- A cap over the fork plate on one side of a robot's knee. It turns with the plate, and must come off without tools to reach the screws under it.
- Datum: the plate's inner face, on the knee axis.
- The plate is a disc of radius 38, 5.5 thick, with all screws flush. Along its rim the first 1.8 from the datum is 1 smaller in radius.
- From the disc a neck, 34 wide, runs down to the shin. Its middle is 9 off the axis.
- The thigh's cover stands still. Round the knee it ends 0.4 inside the datum, at radius 46.5; above the knee it rises past the datum, outside radius 48.5.
- 200 a year, indoors, no load but knocks.

With no tools allowed, the cap snaps on. The plate's smaller rim near the datum is a ready-made catch: an inner ring, 1.3 thick, slips over the disc with 0.2 of play, and three barbs on it spring in behind the edge by 0.5.

The neck's side has no barb. There the cap is cut open 42 wide, in line with the neck, so it goes on in one position and turns with the shin.

The outside is Ø95, a little larger than the thigh's cover round the knee, so it hides that edge, and it turns 1 clear of the cover above the knee. It begins 0.2 above the datum, which leaves 0.6 to the cover that stands still. Its face lies 8 above the datum, with 2.3 of nylon over the plate. From radius 39 outward the face lies 0.6 lower, and then slopes down to the rim.

PA12 is tough enough for a snap that is opened now and then. The cap is sintered and painted.

The cap must also come off by hand. One long barb with a square catching face, round 204 degrees of the rim, would never let go: the ring is held along its whole root, so no pull springs it out. So the barbs are only 4 long, one opposite the neck and one 100 degrees to each side of that. Each sits at the end of an arm slit free of the ring, 3 high and 8 long to the barb's near end, which has to clear the plate's edge too. The catching face slopes at 45 degrees, from 1.2 to 1.9 above the datum.

An arm springs 0.5 with 1.5 x 1.3 x 0.5 / 8² = 1.5% of strain. At PA12's 1,650 MPa that takes 3 x 1,650 x 0.55 x 0.5 / 8³ = 2.7 N. On the slope, with friction of 0.3, it becomes 2.7 x 1.3 / 0.7 = 5.0 N of pull, so about 15 N takes the cap off all three.

The 0.6 under the rim is too tight to get hold of. A notch in the rim's lower edge at the back of the knee, 15 wide and 2.5 high, lets a fingernail in.

The part in CadQuery (millimetres):

```python
"""Knee disc output. Snaps over a fork plate; z = 0 is the plate's inner face, and the plate's neck runs along +x with its middle at y = -9."""

import cadquery as cq

KNEE_DISC_R = 47.5
KNEE_HALF = 43
SIZE_HALF = (64 + 5.5 + 0.5) / 2  # of the room in a fork
PLATE = 5.5
FORK_R = 38
FORK_NECK = 17
FORK_OFFSET = -9
REBATE = (1, 1.8)  # behind a capped plate's rim, where the disc's barbs catch
FAR = 200


def block(x0, x1, y0, y1, z0, z1):
    return cq.Workplane("XY").box(x1 - x0, y1 - y0, z1 - z0, centered=False).translate((x0, y0, z0))


def turned(profile):
    """The solid of revolution through corners (radius, height)."""
    return cq.Workplane("XZ").polyline(profile).close().revolve(360, (0, 0, 0), (0, 1, 0))


r = KNEE_DISC_R
top, lip, y = KNEE_HALF - SIZE_HALF, FORK_R + 0.2, FORK_OFFSET
roof = PLATE + 0.2

part = turned([
    (0, top), (r - 9, top), (r - 8.5, top - 0.6), (r - 5, top - 0.6), (r, top - 4.2), (r, 0.2), (r - 1.6, 0.2), (r - 1.6, 2.6),
    (lip + 2.3, 4), (lip + 1.3, 4), (lip + 1.3, 0.2), (lip, 0.2), (lip, roof), (0, roof),
])
part = part.edges("%CIRCLE").filter(lambda e: abs(e.radius() - (r - 5)) < 1e-3).fillet(3)
part = part.edges("%CIRCLE").filter(lambda e: abs(e.radius() - r) < 1e-3 and e.Center().z > 1).fillet(2)

barb = turned([(lip, 0.2), (lip - 0.7, REBATE[1] - 0.6), (lip + 0.5, REBATE[1] + 0.6), (lip + 0.5, 0.2)])  # its catching face slopes, so that a pull frees it
slit = block(lip - 2, lip + 1.6, -6.5, 6.5, 3.2, 3.9)
gap = block(lip - 2, lip + 1.6, 5.5, 6.5, 0, 3.5)
for angle in (75, 175, 275):  # each barb sits at the end of an arm, with a slit over it and a gap at its tip
    turn = ((0, 0, 0), (0, 0, 1), angle)
    part = (
        part.union(barb.intersect(block(0, 50, 1.5, 6, 0, top).rotate(*turn)))
        .cut(slit.rotate(*turn))
        .cut(gap.rotate(*turn))
    )

part = part.cut(block(-7.5, 7.5, r - 4, r + 1, 0, 2.7))  # for a fingernail, at the back of the knee
part = part.cut(block(0, FAR, y - FORK_NECK - 4, y + FORK_NECK + 4, 0, roof))

result = part
```
